Lower side cover of a vehicle's front cabinet, one on each flank, taken off for service by one person. Lengths run aft from the cabinet's front face and heights from the floor.
- Around it: a corner skin ends at 77, the chassis begins at 750, a floor plate's top is at 105 and the upper panel, which comes off too, begins at 646.
- Behind it: a frame tube whose lower edge, at 517 high, serves as a catch, and a lower tube with M6 threads at 226 and 637, 163 high.
- Latches: two quarter-turn latches with M22 necks, at 250 and 604. Their cams reach 36 and should overlap the catch by 8.
- Lamp: centred at 158, 583 high, with two M3 screws 96 apart and a lead with a plug under 10 mm.
- It mustn't fall when its screws are out.
- 40 a year, the same for both sides.

A cover that one person lifts off should be light and hang on by itself until wanted. I use a flat 3 mm mild steel sheet of 669 x 538 mm, about 8.5 kg, with no folds, so the same blank fits either flank. It keeps about 2 mm from the skins beside and above it.

Its lower edge is at 106, only 1 mm above the floor plate. When the two M6 screws come out, the cover settles on that plate and the latches still hold its top. The latch holes are 489 high: a cam reaching 36 mm up then overlaps the catch at 517 by 8 mm, and the 1 mm drop leaves 7.

The cover has no grip, and fingers don't get into gaps of 2 mm. So the upper panel comes off first, and one hand then holds this cover by its top edge while the other turns the latches.

The lamp's M3 screws go into threads in the sheet itself, and a 10 mm hole between them passes the plug. The outline and larger holes are laser-cut, and the lamp's holes are drilled and tapped.

The model, in CadQuery:

```python
"""Side cover."""

import cadquery as cq

CLEAR = {3: 3.4, 4: 4.5, 5: 5.5, 6: 6.6, 8: 9, 10: 11, 12: 13.5, 14: 15.5, 16: 17.5, 20: 22}  # ISO 273 medium
PANEL_HOLE = 22.5
LEAD_HOLE = 10
HALF_L = 2060
BEAM_LOW = 105
CAB_FRONT = -2810
SKIN = 3
CORNER_SIDE = 77
SEAM_Z, SEAM = (645, 1440), 2
PANEL_LOW = BEAM_LOW + 1  # with its screws out, a side cover stands on the floor plate and stays in its latches
LOWER_LATCH_Y, LOWER_LATCH_Z = (-2560, -2206), 489
LOWER_SCREW_Y, LOWER_SCREW_Z = (-2584, -2173), 163
LAMP_SCREWS = [(-48, 0), (48, 0)]
SIDE_LAMP = (-2652, 583)


def along(ys, z):
    return [(y - CAB_FRONT, z) for y in ys]


def make_side_cover():
    fore, aft, top = CORNER_SIDE + SEAM, -HALF_L - SEAM - CAB_FRONT, SEAM_Z[0] - SEAM / 2
    lamp_x, lamp_y = SIDE_LAMP[0] - CAB_FRONT, SIDE_LAMP[1]
    return (
        cq.Workplane("XY")
        .polyline([(fore, PANEL_LOW), (aft, PANEL_LOW), (aft, top), (fore, top)])
        .close()
        .pushPoints(along(LOWER_LATCH_Y, LOWER_LATCH_Z))
        .circle(PANEL_HOLE / 2)
        .pushPoints(along(LOWER_SCREW_Y, LOWER_SCREW_Z))
        .circle(CLEAR[6] / 2)
        .pushPoints([(lamp_x + u, lamp_y + v) for u, v in LAMP_SCREWS])
        .circle(3 / 2)
        .pushPoints([(lamp_x, lamp_y)])
        .circle(LEAD_HOLE / 2)
        .extrude(SKIN)
    )


result = make_side_cover()
```
